Hold a battery pack upright in the narrow float of a pool robot that gets carried, dropped on the terrace and shaken in a car.

- The pack weighs 150 g and is 19.5 mm wide, 70 mm long and 56 mm high, in a soft sleeve. Its long upper edges are rounded to 8 mm.
- It stands on a foam pad that should stay pressed. Its top is then 46.5 mm above two screw bosses.
- The bosses take 2.9 mm screws and stand 17 mm to either side of the pack's middle, half way along it.
- A low cradle already locates the pack's foot.
- The float's wall is nearly 24 mm from the pack's middle.
- Assembly is from above. The space is dry; 30,000 are needed a year.

The bosses are low and the pack is tall, so the part has to reach down 46.5 mm on both sides. I make it a saddle: an arch over the pack with a foot at the bottom of each leg. When the screws pull the feet down, the arch presses the pack onto its pad.

A drop at 20 g throws the 150 g pack upward with about 30 N. The squeezed pad pushes the same way: a soft foam that gives 20 kPa at a third of squeeze adds 20 N over its 15.5 × 64 mm. The arch is 30 mm wide and 2 mm thick, so each leg carries 25 N on 60 mm², or 0.42 MPa. Bending counts for far more. The pack's flat top pushes on the middle of the crown, 22 mm between the legs, which makes at most 50 × 22 / 4 = 275 N mm. The crown is 28.5 mm wide after draft, so its section modulus is 28.5 × 2² / 6 = 19 mm³ and the stress about 14 MPa. PP yields near 30 MPa, so 2 mm will do, provided that the pad is as soft as that. A firm foam can push harder than the drop, and it never lets go, so the crown would bow in time. The width matters more for the sleeve, which shouldn't be cut by a narrow edge. For the same reason the inside of the arch is rounded to follow the pack's shoulders.

The legs stand about 0.25 mm off the pack just below its shoulders and spread to 0.9 mm at the feet, which lets the saddle slip on and gives the mould its draft. The feet measure 43 mm across and stay clear of the float's wall.

PP is tough and gives slightly under the screws. It is injection moulded, parted under the feet.

The model, in OpenSCAD:

```openscad
// Battery strap. A saddle that presses the pack onto its pad.

$fn = 96;

WALL = 2.5;
DRAFT = tan(0.6);  // the legs lean 1.7 times as much
PACK_SIZE = [19.5, 70, 56];
PAD_T = 3;
PAD_SQUEEZE = 1;
PACK_Z = WALL + PAD_T - PAD_SQUEEZE;
STRAP_Z = 14;
STRAP_SPAN = 34;
STRAP_W = 30;
STRAP_T = 2;
eps = 0.01;

// An upright block with round corners, its sides leaning in by taper per mm of height.
module drafted(w, d, r, h, taper) {
    hull()
        for (x = [-1, 1], y = [-1, 1])
            translate([x * (w / 2 - r), y * (d / 2 - r), 0])
                cylinder(h = h, r1 = r, r2 = r - taper * h);
}

// The room under the strap's arch, grown all round; z = 0 is the underside of its feet.
module under_strap(grow, half) {
    top = PACK_Z + PACK_SIZE[2] - STRAP_Z;
    side = PACK_SIZE[0] / 2 + 0.1;
    foot = side + 1.7 * DRAFT * (top + 10);
    r = 7;
    rotate([90, 0, 0])
        linear_extrude(height = 2 * half, center = true)
            offset(r = r + grow)
                offset(delta = -r)
                    polygon([[foot, -10], [side, top], [-side, top], [-foot, -10]]);
}

difference() {
    intersection() {
        drafted(STRAP_SPAN + 9, STRAP_W, 3, PACK_SIZE[2], 0.015);
        union() {
            // feet
            translate([-STRAP_SPAN, -STRAP_W, -1])
                cube([2 * STRAP_SPAN, 2 * STRAP_W, STRAP_T + 1]);
            under_strap(STRAP_T, STRAP_W);
        }
    }
    under_strap(0, STRAP_W);
    // screw holes
    for (i = [-1, 1])
        translate([i * STRAP_SPAN / 2, 0, -eps])
            cylinder(h = STRAP_T + 2 * eps, d = 3.2);
}
```
